- One arm of a four-armed star handle that clamps an airlock door by hand.
- Inner end: a blind hole in a 304 hub, 12.3 mm across and 8 deep. Its mouth is 18 mm from the handle's axis, and the arm leans 12 degrees outward from the door.
- Outer end: a bought ball knob of 25 mm with an M8 thread 14.5 mm deep. The ball's centre lies 10 mm beyond its flat seat.
- Releasing the door takes an estimated 4.5 N m. The hand should need under 30 N.
- Rough use: 150 N across the arm at the ball.
- Half the handles are inside the chamber, reached through gloves, in argon or nitrogen; the others are in the lab. Wiped with ethanol.
- 1200 a year.

With 1200 a year, the arm should need as little cutting as possible. I saw it from 12 mm bright 304 bar, keep the drawn surface, and only face and thread it in a collet. It is welded into the hub, 8 mm deep, so it cannot work loose.

The free length is 140 mm, which puts the ball's centre about 165 mm from the axis. The release then takes 4.5 / 0.165 = 27 N on one arm. A free length of 100 mm would put the ball only 125 mm out and take 4.5 / 0.125 = 36 N, 6 N above the 30 wanted. The torque is only an estimate and has still to be measured.

At the hub, 150 N on a lever of 150 mm bends the 12 mm bar to 22,500 / 170 mm³ = 132 MPa, and 304 yields at about 210. An 8 mm rod, which would need no step for the ball's thread, would reach 448 and bend.

The M8 end is 13 mm long, shorter than the ball's thread, so the ball tightens against the 12 mm shoulder.

The part in FreeCAD (millimetres):

```python
"""Spoke."""

from math import ceil

import FreeCAD as App
import Part
from FreeCAD import Vector

SPOKE_D = 12
SPOKE_L = 140  # long enough to release the door with under 30 N at the ball
SPOKE_SEAT = 8
SPOKE_THREAD_L = 13
COARSE = {3: 0.5, 4: 0.7, 5: 0.8, 6: 1, 8: 1.25, 12: 1.75}


def turned(*points):
    profile = [Vector(x, 0, z) for x, z in points]
    face = Part.Face(Part.makePolygon(profile + profile[:1]))
    return face.revolve(Vector(0, 0, 0), Vector(0, 0, 1), 360)


def relief(d, pitch):
    """Diameter and width of the groove that a thread runs out in."""
    return d - min(1.5 * pitch, pitch + 1), ceil(1.5 * pitch)


def screw_end(d, length, pitch=None, lead=None):
    """A male thread from a shoulder at z = 0 downward."""
    pitch = pitch or COARSE[d]
    (neck, width), lead = relief(d, pitch), lead or 0.7 * pitch
    return turned((0, 0), (neck / 2, 0), (neck / 2, -width), (d / 2, -width), (d / 2, lead - length), (d / 2 - lead, -length), (0, -length))


spoke = Part.makeCylinder(SPOKE_D / 2, SPOKE_SEAT + SPOKE_L, Vector(0, 0, -SPOKE_SEAT))
thread = screw_end(8, SPOKE_THREAD_L)
thread.Placement = App.Placement(Vector(0, 0, SPOKE_L), App.Rotation(Vector(1, 0, 0), 180))
spoke = spoke.fuse(thread).removeSplitter()

result = spoke
Part.show(result)
```
